This open-topped box holds the plates and acid of one 2 V battery cell, and the acid level must be readable through it at 590 and 620 mm above its underside. It stands on a rack within 210 × 233 mm. Ten negative plates rest at x = ±68 mm and nine positives at x = ±24 mm, all 33 mm above the underside; unlike plates may not share a support, and shed material needs at least 20 mm of depth below them. The plate stack is 194 mm deep in y and its sleeves are 181 mm wide. The lid's glue groove, its floor at 656.5 mm, lies between a skirt 202.4 × 225.4 mm inside, from 640 mm up, and a lip 192.6 × 215.6 mm outside, from 646.5 mm up. The empty cell is tested at 0.2 bar, then holds acid of 1.24 kg/l. We need 48,000 a year.

The level must show and the acid must stay in, so I mould the box in clear SAN.

A core this long needs draft. At 0.55° the outside shrinks from 207 × 230 mm under the lid to about 195 × 218 mm at the foot. At plate-support height the inside is still 182.3 mm wide, enough for the 181 mm sleeves.

The wall is 6.5 mm up to the lid. At 0.2 bar over a 217 mm span it sees 0.5 × 0.02 × 217²/6.5² = 11 MPa.

Four floor ribs, 3 mm thick at the root, carry the plates. Each polarity has its own pair, and at least 24.5 mm of depth remains for sediment.

The rim narrows to a tongue 3.5 mm thick at its root and 15 mm high, which leaves 0.7 mm for glue outside it and about 0.85 mm inside. Its edges are chamfered to enter the groove.

The gate sits in a dimple 2 mm deep, so its scar cannot touch the rack. The level marks are 0.3 mm deep, and a slide forms them.

CAD program (build123d, mm):

```python
"""Container."""

from math import radians, tan
from build123d import *

DRAFT = 0.55
SLOPE = tan(radians(DRAFT))
BOX_W, BOX_D, BOX_H, BOX_R = 207, 230, 640, 10
BOX_WALL = 6.5
DIMPLE_D, DIMPLE_H, SCAR_D = 40, 2, 4.5  # keeps the sprue's scar off the floor
TONGUE_T, TONGUE_H, TONGUE_LEAD = 3.5, 15, 1
NEGATIVE_RIB_X, POSITIVE_RIB_X, RIB_T, RIB_TOP = 68, 24, 3, 33  # each polarity stands on two ribs of its own
LEVELS, MARK_L, MARK_W, MARK_DEEP = (590, 620), 85, 1.5, 0.3  # lowest and highest acid level
ON_FLOOR = (Align.CENTER, Align.CENTER, Align.MIN)


def wall_inset(z):
    """How far the container's inner face lies, at this height, within its outline at the lid."""
    return BOX_WALL + (BOX_H - z) * SLOPE


rim, step = BOX_H + TONGUE_H, BOX_WALL - TONGUE_T
with BuildPart() as room:
    with BuildSketch(Plane.XY.offset(rim).rotated((180, 0, 0))):
        Rectangle(BOX_W - 2 * wall_inset(rim), BOX_D - 2 * wall_inset(rim))
    extrude(amount=rim - BOX_WALL, taper=DRAFT)
    fillet(room.edges().sort_by(Axis.Z)[:8], BOX_R - BOX_WALL)
    with Locations((0, 0, BOX_WALL)):
        Cone(DIMPLE_D / 2, DIMPLE_D / 4, DIMPLE_H, align=ON_FLOOR, mode=Mode.SUBTRACT)
with BuildPart() as box:
    with BuildSketch(Plane.XY.offset(BOX_H).rotated((180, 0, 0))):
        Rectangle(BOX_W, BOX_D)
    extrude(amount=BOX_H, taper=DRAFT)
    fillet(box.edges().sort_by(Axis.Z)[:8], BOX_R)
    Cone(DIMPLE_D / 2, DIMPLE_D / 4, DIMPLE_H, align=ON_FLOOR, mode=Mode.SUBTRACT)
    with Locations((0, 0, DIMPLE_H)):  # the sprue is drilled off
        Cone(SCAR_D / 2, 0, SCAR_D / 2 / tan(radians(59)), align=ON_FLOOR, mode=Mode.SUBTRACT)
    with BuildSketch(Plane.XY.offset(BOX_H)):
        RectangleRounded(BOX_W - 2 * step, BOX_D - 2 * step, BOX_R - step)
    extrude(amount=TONGUE_H, taper=DRAFT)
    add(room.part, mode=Mode.SUBTRACT)
    chamfer(box.edges().group_by(Axis.Z)[-1], TONGUE_LEAD)
    with BuildSketch(Plane.XY.offset(BOX_WALL)):
        with Locations(*[(side * x, 0) for x in (NEGATIVE_RIB_X, POSITIVE_RIB_X) for side in (-1, 1)]):
            Rectangle(RIB_T, BOX_D - 2 * wall_inset(RIB_TOP) + 2)
    extrude(amount=RIB_TOP - BOX_WALL, taper=DRAFT)
    with Locations(*[(0, (BOX_H - z) * SLOPE - BOX_D / 2, z) for z in LEVELS]):
        Box(MARK_L, 2 * MARK_DEEP, MARK_W, mode=Mode.SUBTRACT)

result = box.part
```
